- The part that a finger touches to work four switches through the round collar of a bedside lamp.
- Datum: the collar's axis; front is -y, z from the floor (mm).
- Collar: inner radius 50.9 at z 80 and 51.1 at the keys, outer 52.8; four holes of about 8.3 at pitch 9.7, centred, z 69. Free height inside: z 55.5 to 80.
- Switches: one behind each hole, button faces at y -44.9, 1 N, 0.25 travel. Their board's front face is at y -39.9 and its top edge at z 75.7. The board stands loose in two forks and needs something to hold it back.
- A power indicator on the board must show through a 2.6 hole over the second key, z 75.5.
- Each key works alone, under 2 N.
- It is fitted from inside, before the board. 50,000 a year.

Four loose caps would need four guides and could fall out. One strip of translucent grey silicone, pressed in a mould, replaces them and lets the indicator shine through.

- A web 1 mm thick, 48 wide and 24.3 high follows the collar's inside. It is larger than the holes, so the keys cannot fall out.
- Slits 0.8 wide and 13 high stand between and beside the keys. Each key then hangs on its own soft band.
- Keys are 7.6 across, at least 0.3 clear in their holes, and stand about 1.4 proud. The stroke is 0.75, so they never sink below the collar in use.
- The collar is curved but the switches lie in one plane. The 4 mm stems therefore differ in length and all end at y -45.4, 0.5 short of the buttons.
- Five studs, squeezed by 0.4, press the board back into its forks and the web against the collar.

The model, in CadQuery:

```python
"""Key strip. Four keys of translucent grey silicone on a thin web that follows the collar; their stems end on one plane, in front of the switches."""

from math import hypot, sqrt
import cadquery as cq

WALL = 2
PLAY = 0.2
FAR = 120  # beyond every piece
BELLY_TOP = 55.5
COLLAR_TOP = 82
COLLAR_IN = 50.9
KEY_D = 7.6
KEY_Z = 69
KEY_PITCH = 9.7
KEY_R = 54.2
KEY_X = [KEY_PITCH * (k - 1.5) for k in range(4)]
KEY_WEB, KEY_WEB_W, KEY_ROOT, KEY_STEM, KEY_PLAY = 1, 48, 59, 4, 0.5
KEY_SLIT, STUD_D, STUD_Z, STUD_SQUEEZE = (0.8, 13), 2.4, 74.4, 0.4
KEY_BOARD_Y = -39.9
SWITCH_H = 5


def sector(r0, r1, z0, z1):
    """A flat ring about the z axis."""
    return cq.Workplane("XY", origin=(0, 0, z0)).circle(r1).circle(r0).extrude(z1 - z0)


between = [KEY_PITCH * k for k in range(-2, 3)]
back = KEY_BOARD_Y - SWITCH_H - KEY_PLAY

strip = (
    cq.Workplane("XZ", origin=(0, back, 0))
    .pushPoints([(x, KEY_Z) for x in KEY_X])
    .circle(KEY_D / 2)
    .extrude(KEY_R)
    .intersect(sector(COLLAR_IN - KEY_WEB / 2, KEY_R, 0, FAR))
    .edges()
    .filter(lambda e: hypot(e.positionAt(0.5).x, e.positionAt(0.5).y) > KEY_R - 0.01)
    .fillet(0.7)
)

web_h = COLLAR_TOP - WALL - PLAY - BELLY_TOP
slits = (
    cq.Workplane("XZ")
    .pushPoints([(x, KEY_ROOT + KEY_SLIT[1] / 2) for x in between])  # slits let each key move alone
    .rect(*KEY_SLIT)
    .extrude(KEY_R)
)
web = (
    cq.Workplane("XZ")
    .center(0, BELLY_TOP + web_h / 2)
    .rect(KEY_WEB_W, web_h)
    .extrude(KEY_R)
    .edges("|Y")
    .fillet(2)
    .cut(slits)
    .intersect(sector(COLLAR_IN - KEY_WEB, COLLAR_IN, 0, FAR))
)
strip = strip.union(web)

for x in KEY_X:
    stem = (
        cq.Workplane("XZ", origin=(x, back, KEY_Z))
        .circle(KEY_STEM / 2)
        .extrude(sqrt(COLLAR_IN ** 2 - x ** 2) + back)
    )
    strip = strip.union(stem)

for x in between:  # squeezed studs keep the web at the collar and the key board at its forks
    stud = (
        cq.Workplane("XZ", origin=(x, KEY_BOARD_Y + STUD_SQUEEZE, STUD_Z))
        .circle(STUD_D / 2)
        .extrude(sqrt((COLLAR_IN - KEY_WEB / 2) ** 2 - x ** 2) + KEY_BOARD_Y + STUD_SQUEEZE + 0.05)
    )
    strip = strip.union(stud)

result = strip
```
